- Feeds two nozzles that spray the lower leaves, below an upright lance on a field sprayer.
- Datum: its upper end, which sits 12 mm deep in a brass socket of 10.1 mm bore and points straight down.
- A side nozzle with a ring body, 10.1 mm in bore and 18 mm long, sits 65 mm below the datum and sprays outward. It is slipped on from above.
- An end nozzle takes the last 10 mm in a 10.1 mm bore. It must lie 150 to 170 mm below the datum and spray 30 degrees outward from straight down.
- All three fittings are soldered on.
- Liquid: 2.7 L/min of spray mix at 15 bar.
- Stems catch the tip with up to 50 N, about 165 mm below the socket's mouth.
- 200 a year.

The wand is pipe and support in one, so I start from a tube that fits the fittings: 10 mm outside, in stainless 304 against the spray mix. It takes solder too.

The wall follows from the snag, not from the pressure. At 15 bar the hoop stress is under 5 MPa. The snag gives 50 × 165 = 8.3 N m, and with a 1.5 mm wall the tube has 75 mm³: 110 MPa, about half the yield stress. The 7 mm bore passes 2.7 L/min at 1.2 m/s.

One bend of 30 degrees aims the end nozzle. Its radius of 30 mm, three times the diameter, suits a plain tube bender. The tube runs straight for 125 mm before it, so the side nozzle slips down to its place. After it come 24 mm of straight tube: 10 mm for the end nozzle and the rest for the bender's grip. The tip ends 161 mm below the datum. A 4 mm hole through the outward wall, at 65 mm, feeds the side nozzle.

CAD program (FreeCAD, mm):

```python
"""Wand."""

import math
import FreeCAD as App
import Part
from FreeCAD import Vector

WAND_D, WAND_WALL, WAND_DROP, WAND_BEND = 10, 1.5, 125, 30
WAND_ANGLE = 30
WAND_TAIL = 24
WAND_NOZZLE = 65
WAND_HOLE = 4
X = Vector(1, 0, 0)
Z = Vector(0, 0, 1)


def rod(d, at, way, length):
    return Part.makeCylinder(d / 2, length, at, way)


WAND_WAY = Vector(math.sin(math.radians(WAND_ANGLE)), 0, -math.cos(math.radians(WAND_ANGLE)))
WAND_LEG = WAND_BEND * math.tan(math.radians(WAND_ANGLE / 2))
WAND_KNEE = Vector(0, 0, -WAND_DROP - WAND_LEG)


def bent_rod(d):
    """A round bar along the wand's path: drop, bend and tail."""
    bend_start = Vector(0, 0, -WAND_DROP)
    bend_end = WAND_KNEE + WAND_WAY * WAND_LEG
    disc = Part.Face(Part.Wire(Part.makeCircle(d / 2, bend_start, -Z)))
    bend = disc.revolve(Vector(WAND_BEND, 0, -WAND_DROP), Vector(0, -1, 0), WAND_ANGLE)
    drop = rod(d, Vector(0, 0, 0), -Z, WAND_DROP)
    tail = rod(d, bend_end, WAND_WAY, WAND_TAIL)
    return drop.multiFuse([bend, tail]).removeSplitter()


wand = bent_rod(WAND_D).cut(bent_rod(WAND_D - 2 * WAND_WALL))
wand = wand.cut(rod(WAND_HOLE, Vector(0, 0, -WAND_NOZZLE), X, WAND_D))

result = wand
Part.show(result)
```
